This small pinion passes 0.26 N m at peak, at up to about 640 rpm, to a 36-tooth wheel (module 0.4, 20 degrees, shift -0.19, 2.0 mm wide) at 9.3 mm centres, reducing 3.6:1. It turns in grease on a fixed, hardened 2 mm pin and is driven by a brass wheel through a 1.5 mm web, whose hole has ten tooth spaces of the pinion's own form between 3.6 and 4.4 mm diameter. From the web's lower face, where the pinion must stand out by 0.1 mm to run on a fixed post, the driven wheel spans 1.9 to 3.9 mm and a fixed bush lies at 4.2 mm. The servo line uses 100,000 a year.

Ten teeth give the reduction. A shift of +0.45 strengthens them and fills the 9.3 mm centres.

The bore leaves little metal: (3.36 - 2.03) / 2 = 0.67 mm under the tooth roots. I estimate 720 MPa there at peak, so the pinion is 42CrMo4 at 48 HRC, which yields at about 1,300. The hard bore also suits a greased hardened pin.

The piece is 4.1 mm long. Its lower 1.6 mm has the same teeth turned down to 4.42 mm and is pressed into the web's toothed hole. The upper 2.5 mm keeps the full 5.16 mm tips. The hob runs straight through both, so it needs no run-out groove.

The bore is reamed to 2.03 mm before hardening, which leaves room for the quench and the press; it needs gauging afterwards. A 0.3 mm lead-in at the lower end finds the pin.

CAD program (build123d, mm):

```python
"""Second pinion. z = 0 is its lower end; the web's lower face lies at z = 0.1."""

import math
from typing import NamedTuple
from build123d import *

class Gear(NamedTuple):
    teeth: int
    module: float
    shift: float
    backlash: float  # what its teeth are thinned by
    topping: float = 0.0  # what its tips are turned down by

    @property
    def tip_d(self):
        return self.module * (self.teeth + 2 + 2 * self.shift) - self.topping

    @property
    def root_d(self):
        return self.module * (self.teeth - 2.5 + 2 * self.shift)


PRESSURE_ANGLE = 20
PINION_2 = Gear(10, 0.4, 0.45, 0)
SEAT_2 = (3.6, 4.4)
SEAT_TIGHT, TOOTH_BREAK, LEAD_IN = 0.02, 0.1, 0.3
GEAR_BORE = 2.03  # too small to grind, so reamed with room for the quench and the press
PINION_2_W = 2.5
CUP_WEB = 1.5
THRUST = 0.1
ROOM = 0.2


def polar(radius, angle):
    return radius * math.cos(math.radians(angle)), radius * math.sin(math.radians(angle))


def tooth_plan(gear, root_d=None, tip_d=None, thinner=0.0):
    """Involute teeth, each flank an arc, one tooth on +x."""
    alpha, pitch_d, step = math.radians(PRESSURE_ANGLE), gear.module * gear.teeth, 360 / gear.teeth
    root, tip, base = (root_d or gear.root_d) / 2, (tip_d or gear.tip_d) / 2, pitch_d * math.cos(alpha) / 2
    thickness = gear.module * (math.pi / 2 + 2 * gear.shift * math.tan(alpha)) - gear.backlash - thinner
    foot = max(root, base)

    def flank(radius, side):
        roll = math.acos(min(base / radius, 1))
        return polar(radius, side * math.degrees(thickness / pitch_d + math.tan(alpha) - alpha - math.tan(roll) + roll))

    with BuildLine() as tooth:
        for side in (-1, 1):
            ThreePointArc(flank(foot, side), flank((foot + tip) / 2, side), flank(tip, side))
            if foot > root:
                Line(flank(root, side), flank(foot, side))
        ThreePointArc(flank(tip, -1), (tip, 0), flank(tip, 1))
        ThreePointArc(flank(root, 1), polar(root, step / 2), Vector(flank(root, -1)).rotate(Axis.Z, step))
    with BuildSketch() as plan:
        make_face([edge.rotate(Axis.Z, k * step) for k in range(gear.teeth) for edge in tooth.edges()])
    return plan.sketch


def half_section(points):
    """The half section of a round piece, from (diameter, z) corners."""
    with BuildSketch(Plane.XZ) as section:
        with BuildLine():
            Polyline([(d / 2, z) for d, z in points], close=True)
        make_face()
    return section.sketch


def rim(d, z0, z1, below=TOOTH_BREAK, above=TOOTH_BREAK, inside=False):
    """The corners of a turned diameter, or of a bore, with a chamfer at each end."""
    flare = 2 if inside else -2
    lower = [(d + flare * below, z0), (d, z0 + below)] if below else [(d, z0)]
    return lower + ([(d, z1 - above), (d + flare * above, z1)] if above else [(d, z1)])


def topped_blank(pinion, seat, seat_l, width):
    """A pinion with its seat below."""
    return rim(seat[1] + SEAT_TIGHT, 0, seat_l, LEAD_IN, 0) + rim(pinion.tip_d, seat_l, seat_l + width, 0)


PINION_2_BLANK = topped_blank(PINION_2, SEAT_2, THRUST + CUP_WEB, PINION_2_W)
gear = PINION_2
blank = PINION_2_BLANK
bore = GEAR_BORE
seat = None
mouth = (LEAD_IN, 0)

height = blank[-1][1]
with BuildPart() as part:
    revolve(half_section([*blank, *rim(bore, 0, height, *mouth, inside=True)[::-1]]), Axis.Z)
    extrude(tooth_plan(gear, tip_d=gear.tip_d + ROOM / 10), height, mode=Mode.INTERSECT)
    if seat:
        extrude(seat, height, mode=Mode.SUBTRACT)

result = part.part
```
